- Ties together the two sides of a crate gripper and carries the ends of two hook shafts.
- Datum: the gripper's middle plane, at the height of the shafts.
- Shafts: 20 mm, at ±146 mm, in flanged bushes 23 mm outside that reach 10 mm into the plate.
- Side plates: inner faces at ±164 mm, each fixed by two M6 screws, 17 mm above and below the shaft.
- Rails: 40 mm square bars, inner faces at ±130 mm, top faces 25 mm below the shafts. One M6 screw comes through the middle of each.
- Load: up to 400 N a bush, from cylinder and crates; 100 N from each rail along the row.
- Wet hall, washed down. Mass counts, as the arm carries it.
- 1,600 a year.

All screws enter the plate's edges, so the thickness must hold M6 threads. At 15 mm, 4.5 mm of aluminium stands on each side of a thread, and the bush finds its full 10 mm seat. Pressure in the bush is only 400 / (20 × 11.5) = 1.7 MPa.

The outline is a T. The upper part, 328 mm wide and 50 mm high, fills the space between the side plates. The lower part, 260 mm wide and 40 mm high, fits between the rails and squares them.

The side screws straddle the bush evenly. That leaves about 2.6 mm between thread and bore on each side, the thinnest place in the plate and enough for these loads. A window of 180 × 46 mm takes out 0.33 kg.

The plate is 6061-T6, cut by laser. A jig then guides drilling and tapping, and the bush holes are reamed to 23 mm.

The model, in CadQuery:

```python
"""Cross plate, upright in the XY plane with Y up. The origin lies on the gripper's middle plane, 87 mm above the shafts."""

import math
import cadquery as cq

STOCK = 3
PITCH = {3: 0.5, 4: 0.7, 5: 0.8, 6: 1, 8: 1.25, 10: 1.5, 12: 1.75, 16: 2, 20: 2.5, 24: 3}
GRIP_HALF = 170
SIDE_SHEET = 6
GRIP_INSIDE = GRIP_HALF - SIDE_SHEET
RAIL = 40
RAIL_TOP = -112
SIDE_TOP = -62
CROSS_THICK, CROSS_SCREW_ZS = 15, (-70, -104)
HOOK_SHAFT_Y = 146
HOOK_SHAFT_Z = -87
HOOK_BUSH = (20, 23, 11.5, 30, 1.5)


def tapped(at, size, thread, spare=3):
    """The cutter for a tapped hole that opens toward +X, drilled some spare pitches deeper than its thread."""
    pitch = PITCH[size]
    r = round(size - pitch + 0.01, 1) / 2
    depth = thread + spare * pitch
    tip = r * math.tan(math.radians(31))
    return (
        cq.Workplane("XY", origin=at)
        .polyline([
            (-depth - tip, 0),
            (-depth, r),
            (-thread, r),
            (-thread, size / 2),
            (STOCK, size / 2),
            (STOCK, 0),
        ])
        .close()
        .revolve(360, (0, 0, 0), (1, 0, 0))
    )


RAIL_MIDDLE = RAIL_TOP - RAIL / 2

plate = (
    cq.Workplane("XY")
    .center(0, (SIDE_TOP + RAIL_TOP) / 2)
    .rect(2 * GRIP_INSIDE, SIDE_TOP - RAIL_TOP)
    .extrude(CROSS_THICK)
)
rail = (
    cq.Workplane("XY")
    .center(0, RAIL_MIDDLE)
    .rect(2 * (GRIP_HALF - RAIL), RAIL)
    .extrude(CROSS_THICK)
)
window = (
    cq.Workplane("XY")
    .center(0, RAIL_TOP + 5)
    .rect(180, 46)
    .extrude(CROSS_THICK)
    .edges("|Z")
    .fillet(12)
)
bushes = (
    cq.Workplane("XY")
    .pushPoints([(-HOOK_SHAFT_Y, HOOK_SHAFT_Z), (HOOK_SHAFT_Y, HOOK_SHAFT_Z)])
    .circle(HOOK_BUSH[1] / 2)
    .extrude(CROSS_THICK)
)
plate = plate.union(rail).cut(window).cut(bushes)

screws = [tapped((GRIP_INSIDE, z, CROSS_THICK / 2), 6, 16) for z in CROSS_SCREW_ZS]
screws.append(tapped((GRIP_HALF - RAIL, RAIL_MIDDLE, CROSS_THICK / 2), 6, 18))
for screw in screws:
    plate = plate.cut(screw).cut(screw.mirror("YZ"))

result = plate
```
